A trainer's brake holds four ferrite magnets, 10 mm thick, 30 mm wide and 13 degrees long, 2 mm from a flywheel of 120 mm radius. Seen from the side, with angles counted upward from forward about the wheel's axis, they sit at 135, 150, 195 and 210 degrees. The part that carries them must also close their magnetic circuit. It swings 7 degrees away from the wheel about a pivot 144 mm from the axis at 235 degrees, whose sleeve is welded to its back. An M5 cable terminal pulls it at 161 degrees. At 180 degrees a fixed, horizontal M6 screw passes through it; the screw's 10 mm head stops it on the wheel side, and a spring pushes from behind. Each magnet is drawn to the wheel with about 16 N. The trainer is made 4,000 times a year, below the count for a press die.

The magnets need iron behind them, so the carrier is a mild steel strip, laser-cut flat and rolled to an inner radius of 132 mm: wheel, gap and magnet added up. It is 30 mm wide like the magnets and runs from 127 to 241 degrees, from just past the top magnet to just past the pivot.

Thickness decides the gap. The two upper magnets overhang the stop, and I estimate that their pull bends a 5 mm strip by 0.3 mm. A 3 mm strip would bend (5/3)³ times as far, 1.4 mm of the 2 mm.

The stop screw passes through an 18 x 7.5 mm slot, narrower than its head. The strip drops about 7 mm there as it swings out, so the slot lies along the curve and is centred 3.5 mm above the screw. A 5.5 mm hole takes the cable terminal.

CAD program (CadQuery, mm):

```python
"""Magnet carrier."""

from math import cos, radians, sin
import cadquery as cq


def polar(r, angle):
    return cq.Vector(r * cos(radians(angle)), r * sin(radians(angle)), 0)


FLY_R = 120
AIR_GAP = 2
MAGNET_T = 10
CARRIER_R, CARRIER_T, CARRIER_W = FLY_R + AIR_GAP + MAGNET_T, 5, 30  # the carrier closes the magnets' flux, and holds the air gap against their pull
CARRIER_FROM, CARRIER_TO, CABLE_ANGLE, CABLE_D, SLOT_ANGLE, GUIDE_SLOT = 127, 241, 161, 5.5, 178.5, (18, 7.5)


def arc_strip(r, t, width, start, angle):
    return (
        cq.Workplane("XZ")
        .moveTo(r + t / 2, 0)
        .rect(t, width)
        .revolve(angle, (0, 0, 0), (0, 1, 0))
        .rotate((0, 0, 0), (0, 0, 1), start)
    )


guide_slot = (
    cq.Workplane(cq.Plane(polar(CARRIER_R - 2, SLOT_ANGLE), polar(1, SLOT_ANGLE - 90), polar(1, SLOT_ANGLE)))
    .slot2D(*GUIDE_SLOT)
    .extrude(8)
)
cable_hole = (
    cq.Workplane(cq.Plane(polar(CARRIER_R - 1, CABLE_ANGLE), polar(1, CABLE_ANGLE - 90), polar(1, CABLE_ANGLE)))
    .circle(CABLE_D / 2)
    .extrude(CARRIER_T + 2)
)

result = (
    arc_strip(CARRIER_R, CARRIER_T, CARRIER_W, CARRIER_FROM, CARRIER_TO - CARRIER_FROM)
    .cut(guide_slot)
    .cut(cable_hole)
)
```
